Job: the moving plate of a 24 V holding brake inside a servo motor. Springs push it rearward on a friction disc; a coil pulls it forward 0.12 mm to release the shaft.

Everything is centred on the shaft, with angles from x. The magnet in front has an inner pole from 17.5 to 28 across and an outer pole from 40 to 52. Six springs of 4 mm diameter and 18 N each push on radius 23 at 0, 60, 120° and so on. Three steel spacers, 5.0 across, stand on radius 23 at 90, 210 and 330°. They guide the plate and take its torque, which is half of 1.2 N m. Three M3 screws pass on radius 23 at 30, 150 and 270°. The shaft is 16 across here, the friction disc 39.6, and the housing wall is 26.9 or more from the axis.

Axial room for the plate is 3.12 mm with its travel. That travel must come out right without adjustment, on 60,000 brakes a year.

The plate closes a magnetic circuit, so it is mild steel, DC01, blanked and then ground on both faces. Grinding to 2.99 mm, with 0.005 mm of nickel to come on each face, makes it 3.00 mm and leaves the 0.12 mm of travel without shims. Nickel plating protects the faces.

At 51.6 mm across with an 18.5 mm bore it covers most of both poles and clears the shaft by 1.25 mm. The flux must cross the ring above the inner pole's edge, π × 28 × 3 = 264 mm². The covered pole is 347 mm², so the plate runs at about 1.3 times the pole's flux density.

Three notches 5.1 mm wide fit the spacers with 0.1 mm of play. Each spacer takes 600 / (3 × 23) = 8.7 N. Three narrower notches of 4 mm clear the M3 screws. All six open to the rim. The springs press on plain steel between them.

The part in FreeCAD (millimetres):

```python
"""Armature."""

import FreeCAD as App
import Part
from FreeCAD import Vector

BRAKE_D = 52
ARMATURE_T = 3
BRAKE_SCREW_R = 23
SPACER_D = 5
PLATE_ANGLES = (90, 210, 330)
THROUGH_ANGLES = (30, 150, 270)
ARMATURE_BORE = 18.5
SPACER_NOTCH, SCREW_NOTCH, PLATE_D = SPACER_D + 0.1, 4, BRAKE_D - 0.4


def notched_disc(bore, notches, thickness):
    """A brake plate; notches are (width, angles), open to the rim."""
    cutters = [Part.makeCylinder(bore / 2, thickness)]
    for width, angles in notches:
        r = width / 2
        inner, outer = BRAKE_SCREW_R, BRAKE_SCREW_R + 6
        arc = Part.Arc(Vector(inner, r, 0), Vector(inner - r, 0, 0), Vector(inner, -r, 0)).toShape()
        sides = Part.makePolygon([
            Vector(inner, -r, 0),
            Vector(outer, -r, 0),
            Vector(outer, r, 0),
            Vector(inner, r, 0),
        ])
        notch = Part.Face(Part.Wire([arc] + sides.Edges)).extrude(Vector(0, 0, thickness))
        for angle in angles:
            cutters.append(notch.rotated(Vector(0, 0, 0), Vector(0, 0, 1), angle))
    return Part.makeCylinder(PLATE_D / 2, thickness).cut(cutters).removeSplitter()


armature = notched_disc(
    ARMATURE_BORE,
    [(SPACER_NOTCH, PLATE_ANGLES), (SCREW_NOTCH, THROUGH_ANGLES)],
    ARMATURE_T,
)

result = armature
Part.show(result)
```
